Customers bolt their own NEMA 23 stepper to the end of a linear slide, and this part carries it.

Requirements, with heights from the base's underside and widths from its centreline:

- Fits a base end of 80 × 20 mm that has M5 threads at ±10 and ±30, height 10, and two 4 mm dowels standing out 5 mm at ±20, height 16.8.
- Motor axis at height 47.5. Pilot 38.1 mm, 5 mm holes on a 47.14 mm square, flange 57 mm square.
- The 6.35 mm shaft is 21 mm long and must enter a coupling by at least 9 mm. The coupling ends 1 mm inside the base's end face.
- The coupling is rigid and is clamped first. The motor must then be able to settle up to 0.2 mm off its nominal axis.
- The slide rests on its base, never on this part.
- Torque up to 1.8 N m; 5 to 40 °C; total height at most 85 mm.
- 1,200 a year.

Shaft length limits the thickness: 21 − 1 − 9 leaves 11 mm at most. I use 10 mm of 6061-T6, so the shaft enters the coupling by 10 mm and the motor's M4 screws get 10 mm of thread.

The pilot bore is 38.6 mm, not a close fit. That gives 0.25 mm each way, more than the 0.2 mm needed. M4 screws in the motor's 5 mm holes have 0.5 mm each way, so they do not stop the motor from settling.

The plate is 76 mm high, which is the axis height plus half a flange. The M5 heads are sunk 5.5 mm into the outer face, below the motor's edge. The lower edge stays 0.2 mm above the underside.

It is milled from plate in two set-ups and anodised. A round dowel hole places it, and a slot for the second dowel only keeps it from turning.

The model, in CadQuery:

```python
"""Motor plate."""

import cadquery as cq

AXIS_Z = 47.5
PLATE_T = 10
BASE_H = 20
CELL = 20  # pitch of the base's M5 threads
BASE_W = 4 * CELL
LEAD_IN = 0.4  # chamfer of the motor bore
M4 = 4
M5_CLEAR, M5_SEAT = 5.8, 9.5  # coarse clearance: the base's threads are cut in extruded holes
DOWEL_SLIP, DOWEL_SLOT_L, DOWEL_DEPTH = 4.02, 5, 6.5  # free on the base's dowels
DOWEL_Y, DOWEL_Z = CELL, 16.8
CELL_YS = [CELL * (k - 1.5) for k in range(4)]
MOTOR_PLATE_H = 76
PLATE_R = 3
PLATE_LIFT = 0.2  # the slide is bolted down on its base and never on a plate's edge
PLATE_SEAT_DEPTH = 5.5
MOTOR_PILOT, MOTOR_SQUARE = 38.1, 47.14  # NEMA 23
MOTOR_FLOAT = 0.25  # each way: the rigid coupling is clamped first and centres the motor, then its four M4 are tightened
MOTOR_BORE = MOTOR_PILOT + 2 * MOTOR_FLOAT


def end_plate(height):
    """An end plate lying on its outer face: x across, y up, the inner face at z = PLATE_T."""
    return (
        cq.Workplane("XY", origin=(0, PLATE_LIFT, 0))
        .box(BASE_W, height - PLATE_LIFT, PLATE_T, centered=(True, False, False))
        .edges("|Z and >Y")
        .fillet(PLATE_R)
        .faces("<Z")
        .workplane(origin=(0, 0, 0))
        .pushPoints([(x, -BASE_H / 2) for x in CELL_YS])
        .cboreHole(M5_CLEAR, M5_SEAT, PLATE_SEAT_DEPTH)
        .faces(">Z")
        .workplane(origin=(0, 0, 0))
        .pushPoints([(-DOWEL_Y, DOWEL_Z)])
        .hole(DOWEL_SLIP, DOWEL_DEPTH)
        # The second dowel sits in a slot, and only keeps its piece from turning.
        .pushPoints([(DOWEL_Y, DOWEL_Z)])
        .slot2D(DOWEL_SLOT_L, DOWEL_SLIP)
        .cutBlind(-DOWEL_DEPTH)
    )


blank = end_plate(MOTOR_PLATE_H)
# NEMA 23 face: pilot 38.1 and four M4 on a 47.14 square, which have play in the motor's 5 mm holes
plate = (
    blank.faces(">Z")
    .workplane(origin=(0, AXIS_Z, 0))
    .hole(MOTOR_BORE)
    .edges("%CIRCLE")
    .edges(cq.selectors.RadiusNthSelector(-1))
    .chamfer(LEAD_IN)
    .faces(">Z")
    .workplane(origin=(0, AXIS_Z, 0))
    .rarray(MOTOR_SQUARE, MOTOR_SQUARE, 2, 2)
    .hole(M4)
)

result = plate
```
